Beside a robot's wrist two thin air tubes run from a valve to the gripper. Users want a firm rail there to strap them to.

It stands on a 5 mm aluminium shelf on the forearm. With the shelf's front edge as y = 0 and forward positive, two M4 threads go through the shelf at y = −10 and −38, in line with the forearm. The rail should reach at least 100 mm ahead of the edge. Behind, it must end before y = −60.

Someone may lean on its tip: count 50 N in any direction. It gets hosed down and touched by hand. Quantity, 800 a year.

A plain bar does this, so I saw it from 6061 flat, 16 × 25 mm and 160 mm long. It ends 48 mm behind the shelf's edge and reaches 112 mm ahead of it.

Standing on its narrow side, it is stiff against weight: 50 N at the tip gives 50 × 112 / (16 × 25² / 6) = 3.4 MPa. The screws matter more. When the tip is lifted, the bar pivots on its rear end, and the front screw pulls with about 50 × 160 × 38 / (38² + 10²) = 200 N, which M4 in 5 mm of aluminium holds.

Both screws sit at the rear, over the shelf. Their 8 mm counterbores are 5 mm deep, so the heads lie below the top and an M4 × 25 just fills the shelf's thread. Drilling is the only machining. Tumbling rounds the edges for hands and tubes, and anodising keeps off the wet.

CAD program (CadQuery, mm):

```python
"""Tube bar. A rail along the forearm, beside the gripper's air tubes.

Here y = 0 is the bar's middle, 32 mm ahead of the shelf's front edge; +y is forward, and z = 0 lies on the shelf.
"""

import cadquery as cq

CLEARANCE = {3: 3.4, 4: 4.5, 5: 5.5, 6: 6.6, 8: 9, 10: 11, 12: 14, 16: 18}
COUNTERBORE = {3: 6.5, 4: 8, 5: 10, 6: 11, 8: 15}
BAR = (16, 160, 25)
BAR_SCREWS = (-70, -42)

bar = (
    cq.Workplane("XY")
    .box(*BAR, centered=(True, True, False))
    .faces(">Z")
    .workplane(origin=(0, 0, BAR[2]))
    .pushPoints([(0, y) for y in BAR_SCREWS])
    .cboreHole(CLEARANCE[4], COUNTERBORE[4], 5)
)

result = bar
```
